- Spacer between a toy claw's wooden handle, 19 mm wide, and the syringe tied on top of it.
- Datum: centre of the handle's rear edge, x forward, heights from the handle's top face.
- The barrel is 10.5 mm across. The plunger's thumb disc, 10.8 mm across on the same axis, must clear the handle by at least 1.5 mm and dip at least 1 mm into a slider lying at heights 1.1 to 3.1 mm.
- The syringe flange, 1.4 mm thick, has its rear face at x = 42. It is up to 9.3 mm wide at this level and pushes rearward with up to 18 N, shared with the handle.
- Straps 2 mm wide cross at x = 8 and x = 40.
- The slider comes back as far as x = 46.8.
- 50,000 a year; the handle is cut from 2 mm basswood plywood.

Thickness comes first. A 2 mm pad puts the disc's lower edge at 2 + 5.25 − 5.4 = 1.85 mm: clear of the handle, and 1.25 mm deep in the slider. That is the handle's own plywood, so the pad is laser cut from the same sheet.

It is as wide as the handle and 44 mm long, which leaves 2.8 mm to the slider. A recess 12 mm wide and 2 mm deep in the front edge puts its floor at x = 42, where the flange bears. The 3.5 mm strips left beside it reach past the flange.

Notches 3 mm wide and 1.5 mm deep keep the two straps from wandering. The rear corners have a 3 mm radius, the front ones 1 mm.

CAD program (FreeCAD, mm):

```python
"""Syringe pad."""

import FreeCAD as App
import Part
from FreeCAD import Vector

SHEET = 2  # basswood plywood, sanded to this or up to 0.1 over
HANDLE_W, CORNER_R = 19, 3
TIE_XS, NOTCH_W, PAD_NOTCH_DEPTH = (8, 40), 3, 1.5
INNER_R = 0.5
PAD_L, PAD_FRONT_R = 44, 1
FLANGE_X, RECESS_W = 42, 12


def upright_edges(shape):
    return [e for e in shape.Edges if abs(e.CenterOfMass.z - SHEET / 2) < 1e-6]


def tie_notches(depth):
    notch = Part.makeBox(NOTCH_W, 2 * depth, SHEET, Vector(-NOTCH_W / 2, -depth, 0))
    notch = notch.makeFillet(INNER_R, upright_edges(notch))
    return [notch.translated(Vector(x, side * HANDLE_W / 2, 0)) for x in TIE_XS for side in (1, -1)]


pad = Part.makeBox(PAD_L, HANDLE_W, SHEET, Vector(0, -HANDLE_W / 2, 0))
pad = pad.makeFillet(CORNER_R, [e for e in upright_edges(pad) if abs(e.CenterOfMass.x) < 1e-6])
pad = pad.makeFillet(PAD_FRONT_R, [e for e in upright_edges(pad) if abs(e.CenterOfMass.x - PAD_L) < 1e-6])
for notch in tie_notches(PAD_NOTCH_DEPTH):
    pad = pad.cut(notch)
# the flange bears on the floor of this recess
recess = Part.makeBox(2 * (PAD_L - FLANGE_X), RECESS_W, SHEET, Vector(FLANGE_X, -RECESS_W / 2, 0))
pad = pad.cut(recess)

result = pad
Part.show(result)
```
